When a robot's turret swings too far, this part strikes a lug on the fixed base and ends the movement. It hangs from the turning side, 121 mm from the turning axis.

- It sits in a steel holder: a blind hole 18 mm across and 38 mm deep, open downward. An M6 screw comes through the hole's roof from above.
- The lug is struck between 27 and 42 mm below the holder's underside.
- A bought polyurethane sleeve softens the contact: bore 12, outside 18, length 16 mm. It must stay on by itself.
- The drive can push against the stop with 1,200 N m. That must leave no damage.
- A full-speed crash may spoil the part, but it must bend and not snap. It is then replaced.
- 300 a year, plus spares.

Between "no damage at 1,200 N m" and "bend in a crash" lies a narrow window, so strength and diameter go together. At 121 mm the drive pushes with 9.9 kN, on average 34.5 mm below the holder. That bends the pin with 342 N m at its root. On 18 mm, with 570 mm³, this is 600 MPa. Quenched and tempered 42CrMo4 yields at about 750 MPa in this size and is tough enough to bend on. Plain carbon steel would already yield under the drive.

The pin is turned from bar, 80 mm long, and blackened. Its last 16 mm steps down to 12.4 mm, so the sleeve grips by 0.4 mm and ends flush with the pin's side and tip. The step sees only 84 N m, or 450 MPa. The top has an M6 thread 12 mm deep for the holder's screw.

The model, in build123d:

```python
"""Stop pin. Z is its own axis and points up; the holder's underside lies at z = 177."""

import math
from typing import NamedTuple
from build123d import *

LEAD_IN = 0.5  # chamfer at every seat and spigot
RAMP, RAMP_ANGLE = 2, 30  # longer lead-in of a seat that an O-ring enters
RAMP_W = RAMP * math.tan(math.radians(RAMP_ANGLE))
PLAY = 0.03
PITCH = {3: 0.5, 4: 0.7, 5: 0.8, 6: 1, 8: 1.25, 10: 1.5, 12: 1.75, 16: 2}  # ISO 261 coarse
GROOVE_W = 2.8
STOP_PIN_D = 18
STOP_PIN_DEEP = 38
STOP_PIN_TIP = 135
STOP_PAD = (12, STOP_PIN_D, 16)  # on the pin's tip: bore, outside, length
TURRET_Z = 177
GRIP = 0.4  # by which the pin's tip is thicker than the sleeve's bore


def grid(w, h, x=0, y=0):
    return [(x + i * w / 2, y + j * h / 2) for i, j in ((1, 1), (-1, 1), (-1, -1), (1, -1))]


def facing(way, x=0, y=0, z=0):
    """The plane at x, y, z that looks along "+X", "-Y" and so on."""
    out = Vector(*[float(way[0] + "1") * (way[1] == k) for k in "XYZ"])
    return Plane((x, y, z), x_dir=(0, 0, 1) if way[1] == "X" else (1, 0, 0), z_dir=out)


def outline(points, plane=Plane.XY):
    """A face through the points; a third number rounds that corner."""
    with BuildSketch(plane) as sketch:
        with BuildLine():
            Polyline(*[p[:2] for p in points], close=True)
        make_face()
        for p in points:
            if len(p) > 2 and p[2]:
                fillet(sketch.vertices().sort_by_distance((*p[:2], 0))[0], p[2])
    found = sketch.sketch.face()
    return found if found.normal_at().dot(plane.z_dir) > 0 else -found


def chamfered(profile):
    """A turned profile of (diameter, z) as points (radius, z); a third number chamfers that corner."""
    points, found = [Vector(p[0] / 2, p[1]) for p in profile], []
    for k, p in enumerate(profile):
        sides = (points[k - 1], points[(k + 1) % len(points)]) if len(p) > 2 else ()
        found += [points[k] + (side - points[k]).normalized() * p[2] for side in sides] or [points[k]]
    return [(p.X, p.Y) for p in found]


def spin(profile, plane=Plane.XY, mode=Mode.ADD):
    """Revolves a turned profile about the plane's normal."""
    section = outline(chamfered(profile), Plane(plane.origin, x_dir=plane.x_dir, z_dir=-plane.y_dir))
    return revolve(section, Axis(plane.origin, plane.z_dir), mode=mode)


def rod(d, z0, z1, plane=Plane.XY, points=((0, 0),), mode=Mode.ADD):
    with Locations(*[plane.location * Pos(x, y, (z0 + z1) / 2) for x, y in points]):
        Cylinder(d / 2, abs(z1 - z0), mode=mode)


class Cut(NamedTuple):
    """A machined feature. Its face looks out of the metal."""

    name: str
    kind: str  # face, pocket, slot (from its first point to its second), seat, bore, groove (for an O-ring; d is its inner wall), sink, recess (ends in a drill's point), drill, ream, ream blind, tap, tap through
    face: Plane
    d: float  # a pocket: (length, width, corner radius)
    depth: float  # face and pocket: how far above the face the metal is taken away
    points: tuple = ((0, 0),)
    pitch: float = 0  # of a fine thread
    boss: float = 0  # diameter that a face leaves standing in its middle
    ramp: bool = False  # a seat that an O-ring enters

    def at(self, lift=0):
        return [self.face.location * Pos(x, y, lift) for x, y in self.points]

    def from_behind(self):
        """The same through holes, entered from their far end."""
        return self._replace(face=Plane(self.face.location * Pos(0, 0, -self.depth) * Rot(180, 0, 0)), points=[(x, -y) for x, y in self.points])


def machine(cuts):
    """Takes the machined features away from the part that is being built."""
    for cut in cuts.values():
        if cut.kind == "pocket":
            for x, y in cut.points:
                extrude(outline([(*p, cut.d[2]) for p in grid(*cut.d[:2], x, y)], cut.face), cut.depth, mode=Mode.SUBTRACT)
        elif cut.kind == "slot":
            with BuildSketch(cut.face) as slot:
                SlotCenterPoint(Vector(*cut.points[0]) / 2 + Vector(*cut.points[1]) / 2, cut.points[1], cut.d)
            extrude(slot.sketch, cut.depth, dir=-cut.face.z_dir, mode=Mode.SUBTRACT)
        elif cut.boss:
            spin([(cut.boss, 0), (cut.d, 0), (cut.d, cut.depth), (cut.boss, cut.depth)], cut.face, Mode.SUBTRACT)
        elif cut.kind == "face":
            rod(cut.d, 0, cut.depth, cut.face, cut.points, Mode.SUBTRACT)
        elif cut.kind == "seat":
            long, wide = (RAMP, RAMP_W) if cut.ramp else (LEAD_IN, LEAD_IN)
            spin([(0, -cut.depth), (cut.d, -cut.depth), (cut.d, -long), (cut.d + 2 * wide, 0), (0, 0)], cut.face, Mode.SUBTRACT)
        elif cut.kind == "groove":
            spin([(cut.d, 0), (cut.d + 2 * GROOVE_W, 0), (cut.d + 2 * GROOVE_W, -cut.depth), (cut.d, -cut.depth)], cut.face, Mode.SUBTRACT)
        elif cut.kind == "recess":
            for at in cut.at():
                spin([(0, -cut.depth - 0.3 * cut.d), (cut.d, -cut.depth), (cut.d, 0), (0, 0)], Plane(at), Mode.SUBTRACT)
        else:
            rod(cut.d, -cut.depth, 0, cut.face, cut.points, Mode.SUBTRACT)
            if cut.kind == "tap":
                pitch = cut.pitch or PITCH[cut.d]
                rod(tap_drill(cut.d, pitch), -cut.depth - 3 * pitch, 0, cut.face, cut.points, Mode.SUBTRACT)
            elif cut.kind == "ream blind":  # the reamer's and the drill's run-out
                for d, past in ((cut.d, 1), (cut.d - 0.2, 2)):
                    rod(d, -cut.depth - past, 0, cut.face, cut.points, Mode.SUBTRACT)


def tap_drill(d, pitch):
    return round(d - pitch + 0.01, 1)


def named(*cuts):
    return {cut.name: cut for cut in cuts}


STOP_PIN_END, STOP_PAD_END = TURRET_Z + STOP_PIN_DEEP, STOP_PIN_TIP + STOP_PAD[2]
STOP_PIN = [(0, STOP_PIN_TIP), (STOP_PAD[0] + GRIP, STOP_PIN_TIP, 1), (STOP_PAD[0] + GRIP, STOP_PAD_END), (STOP_PIN_D - PLAY, STOP_PAD_END, 0.5), (STOP_PIN_D - PLAY, STOP_PIN_END, 1), (0, STOP_PIN_END)]
STOP_PIN_CUTS = named(Cut("screw", "tap", facing("+Z", z=STOP_PIN_END), 6, 12))
profile = STOP_PIN
cuts = STOP_PIN_CUTS

with BuildPart() as piece:
    spin(profile)
    machine(cuts)

result = piece.part
```
